- Locks the swivelling body of a machine vise to its base; slackened, it travels round with the body.
- Base: circular T-slot, mean radius 147, throat 18, head room 30 wide and 12 high, lips 18 thick above it.
- The bolt goes in from below through a window in the slot's floor, 30 across the slot and 42 along it. When slack, it must pass this window later without catching.
- Above the lips: body flange 14 thick, washer 3, ISO 4032 M16 nut 14.8 high.
- The nut is tightened to 130 N m, which pulls 40 kN. Nobody can hold the head.
- No more than 53 from the lips' underside to the tip, as the jaw passes above.
- 2,000 a year, in coolant.

The slot's walls have to hold the head, so it has two flats 28 apart in the 30 mm room. Between them it is round, 39 in diameter, which passes the 42 mm window. Its corners still clear the curved outer wall by about 0.4 mm.

The head is 10 high. It bears on the lips over about 310 mm²: 40,000 / 310 = 130 N/mm². Its lower edge is turned to a cone, 4 high over 7, a 30° ramp that lifts a slack bolt out of the window.

The shank is M16 and 51 long. Lips, flange, washer and nut take 49.8, so the nut is fully engaged. The thread sees 40,000 / 157 = 255 N/mm², comfortable for tempered 42CrMo4.

At 2,000 a year it is turned from bar and the flats are milled; forging dies wouldn't pay.

CAD program (build123d, mm):

```python
"""T-bolt."""

from build123d import *

UPRIGHT, HANGING = (Align.CENTER, Align.CENTER, Align.MIN), (Align.CENTER, Align.CENTER, Align.MAX)
ENTRY_L = 42
TBOLT_D = 16
TBOLT_L = 51
TBOLT_POINT = 1.2
TBOLT_HEAD, TBOLT_HEAD_D, TBOLT_HEAD_H = 28, 39, 10  # two flats for an ISO 299 T-slot 18
RAMP_L, RAMP_H = 7, 4  # lifts a slack bolt's head out of the entry

with BuildPart() as bolt:
    Cylinder(TBOLT_HEAD_D / 2, TBOLT_HEAD_H - RAMP_H, align=HANGING)
    with Locations((0, 0, -TBOLT_HEAD_H)):
        Cone(TBOLT_HEAD_D / 2 - RAMP_L, TBOLT_HEAD_D / 2, RAMP_H, align=UPRIGHT)
    Box(TBOLT_HEAD, ENTRY_L, TBOLT_HEAD_H, align=HANGING, mode=Mode.INTERSECT)
    Cylinder(TBOLT_D / 2, TBOLT_L, align=UPRIGHT)
    chamfer(bolt.edges().sort_by(Axis.Z)[-1], TBOLT_POINT)

result = bolt.part
```
